A caged drone stands on six joints of its cage, and this is one of them; 20 are needed a year. Six carbon tubes of 2.5 mm outside diameter meet at a point 6 mm above the floor, and each ends 4 mm short of it. Seen from above, counting anticlockwise from the direction away from the drone's centre, they leave at 0° rising 51.6°, 79.2° rising 26.6°, 124.9° level, 180° rising 17.1°, 238.3° level and 286.9° rising 27.4°. The cage's outward normal here points 36° from straight down, toward 0°. A drop of half a metre puts about 90 N on the joint from a floor mat, and up to 90 N along a tube.

The joint has to hold six tubes at irregular angles and give the floor a flat to push on. Printing in PA12 powder makes the odd angles free.

The tubes sit in closed bores, 2.8 mm wide and 8.6 mm deep, whose floors set their positions. Ribs 5.5 mm in diameter surround them. The closest two tubes are 51° apart, which leaves 0.85 mm between their bores at the floors. That is the thinnest wall in the part.

A coned disc, 23 mm across and 1.6 mm thick, faces along the cage's normal and ties five of the ribs together. The tube toward the drone's centre leaves the disc steeply, so its rib stands out from the core alone.

A round pad, 9 mm across, ends level with the floor, 6 mm under the meeting point. The tilted disc's rim comes down only 4.6 mm, so the pad touches first. It carries 90 N at 1.4 MPa.

The part in OpenSCAD (millimetres):

```openscad
/*
Left foot. The origin is the point where the tubes meet; z points along the
cage's outward normal, 36° from straight down, so the floor pad is on the +z side.
*/

$fn = 96;

CAGE_R = 375;
FOOT_DROP = 288;  // centre to the foot nodes
SPOKE_DROP = 220;  // centre to where the spokes aim
PAD_D = 9;
PAD_H = 6;

// closed bores with room for the glue, a floor to stop on and a lead-in
SOCKET_D = 2.8;
SOCKET_START = 3.9;
SOCKET_LEAD = 0.4;

NODE_D = 23;
NODE_TOP = 3;
NODE_CORE_D = 10;
NODE_WEB = 1.6;
NODE_SLOPE = 17;
RIB_D = 5.5;
RIB_START = 2;
RIB_END = 12.5;

golden = (1 + sqrt(5)) / 2;

function unit(v) = v / norm(v);
function foot_point(p) = [p.x * CAGE_R, p.y * CAGE_R, -FOOT_DROP];

// The foot and the far ends of its rods, from the centre of the cage
radial = [1, golden - 1, -golden] / 2;
site = foot_point(radial);
neighbours = [
    [0, 0, -SPOKE_DROP],                        // base ring
    foot_point(unit([0, 1, -golden])),          // side foot
    foot_point([1, 1 - golden, -golden] / 2),   // right foot
    CAGE_R * unit([golden, 0, -1]),
    CAGE_R * [golden - 1, golden, -1] / 2,
    CAGE_R * [golden, 1, 1 - golden] / 2
];

// z points out of the cage; x points down
down = [0, 0, -1];
x_dir = unit(down - radial * (down * radial));
y_dir = cross(radial, x_dir);

function to_local(v) = [v * x_dir, v * y_dir, v * radial];

ways = [for (p = neighbours) to_local(unit(p - site))];
floorward = to_local(down);

rim = NODE_D / 2;
core = NODE_CORE_D / 2;

function cone_drop(r) = r * tan(NODE_SLOPE);

// Turns z to a unit vector
module along(way) {
    rotate([0, acos(way.z), atan2(way.y, way.x)])
        children();
}

// Along z: a socket from its floor to its mouth, where it widens to a lead-in.
module rod_bore(floor_z, mouth) {
    r = SOCKET_D / 2;
    rotate_extrude()
        polygon([
            [0, floor_z],
            [r, floor_z],
            [r, mouth - SOCKET_LEAD],
            [r + SOCKET_LEAD, mouth],
            [r + SOCKET_LEAD, mouth + 2],
            [0, mouth + 2]
        ]);
}

// A sloping web around a core with a domed top
module node_body() {
    dome_x = core + 1;
    dome_h = NODE_TOP - NODE_WEB / 2 + cone_drop(dome_x);
    dome_r = (dome_x * dome_x + dome_h * dome_h) / (2 * dome_h);
    dome_angle = asin(dome_x / dome_r);
    steps = 24;

    rotate_extrude()
        polygon(concat(
            [for (i = [0:steps])
                let (a = dome_angle * i / steps)
                [dome_r * sin(a), NODE_TOP - dome_r + dome_r * cos(a)]],
            [
                [rim, NODE_WEB / 2 - cone_drop(rim)],
                [rim, -NODE_WEB / 2 - cone_drop(rim)],
                [core, -NODE_WEB / 2 - cone_drop(core)],
                [core - 1, -NODE_TOP - 0.5],
                [0, -NODE_TOP - 0.5]
            ]
        ));
}

difference() {
    union() {
        node_body();

        for (way = ways)
            along(way)
                translate([0, 0, RIB_START])
                    cylinder(d = RIB_D, h = RIB_END - RIB_START);

        // Floor pad
        along(floorward)
            translate([0, 0, 1])
                cylinder(d = PAD_D, h = PAD_H - 1);
    }

    for (way = ways)
        along(way)
            rod_bore(SOCKET_START, RIB_END);
}
```
